On the robot's spool stand, welding wire rises from the spool into a flexible conduit. Design the bracket that holds the conduit's end fitting.

It mounts on the top edge of an upright plate 15.9 mm thick. Along that edge, from the spool's centre line, the plate runs from −66 to +73 mm. It has three M6 threads at −42, 6 and 54 mm, in the middle of its thickness, 13 mm deep. The fitting has an M16 shank 36 mm long and a 24 mm hexagon. It stands upright at +142 mm, 70 mm in front of the plate's rear face. The spool, 286 mm across, hangs in front of the plate with its top 50 mm below the edge and slides off forwards.

The robot drags the conduit about, and a snag can pull 200 N in any direction. Dusty shop; 400 a year.

The fitting sits out beyond the upright in both directions, so a flat plate that reaches the point directly is the simplest bracket. It is milled from 15.88 mm 6061-T6 plate, tumbled and painted.

The plate is 266 mm long and 94 mm deep, with the front corner cut away at the end far from the conduit. A 16.5 mm hole takes the M16 shank, which leaves 20 mm below for its nut.

The screws are the critical point, because the upright is narrow. A 200 N upward pull, 70 mm from the rear edge, works against a screw lever of 7.9 mm: 200 × 70/7.9/3 = 590 N each. The sideways offset adds 200 × 136/96 = 280 N to the nearest. An M6 preloaded to about 9 kN holds that easily.

Counterbores 6.5 mm deep sink the heads and leave 9.4 mm under them, so M6 × 20 screws get 10.6 mm of thread. The plate itself sees only a few MPa.

CAD program (FreeCAD, mm):

```python
"""Wire guide arm."""

import FreeCAD as App
import Part
from FreeCAD import Vector

CLEAR = {3: 3.4, 4: 4.5, 5: 5.5, 6: 6.6, 8: 9, 10: 11, 12: 13.5}  # ISO 273 medium

STAND_T = 15.88
GUIDE_SCREWS = [(x, -STAND_T / 2) for x in (-42, 6, 54)]
GUIDE_ARM = [(-66, -62, 4), (10, -94, 20), (200, -94, 4), (200, 0, 4), (-66, 0, 4)]  # x, y, corner radius
CONDUIT_AT = (142, -70)

points = [Vector(x, y, 0) for x, y, r in GUIDE_ARM]
arm = Part.Face(Part.makePolygon(points + points[:1])).extrude(Vector(0, 0, STAND_T))
for x, y, r in GUIDE_ARM:
    middle = Vector(x, y, STAND_T / 2)
    arm = arm.makeFillet(r, [e for e in arm.Edges if e.CenterOfMass.distanceToPoint(middle) < 0.01])

# screws, counterbored from the top
sink_d, sink_depth = 11, 6.5
holes = []
for x, y in GUIDE_SCREWS:
    holes.append(Part.makeCylinder(CLEAR[6] / 2, STAND_T + 2, Vector(x, y, -1)))
    holes.append(Part.makeCylinder(sink_d / 2, sink_depth + 1, Vector(x, y, STAND_T - sink_depth)))

# conduit fitting
holes.append(Part.makeCylinder(16.5 / 2, STAND_T + 2, Vector(*CONDUIT_AT, -1)))

for hole in holes:
    arm = arm.cut(hole)

result = arm
Part.show(result)
```
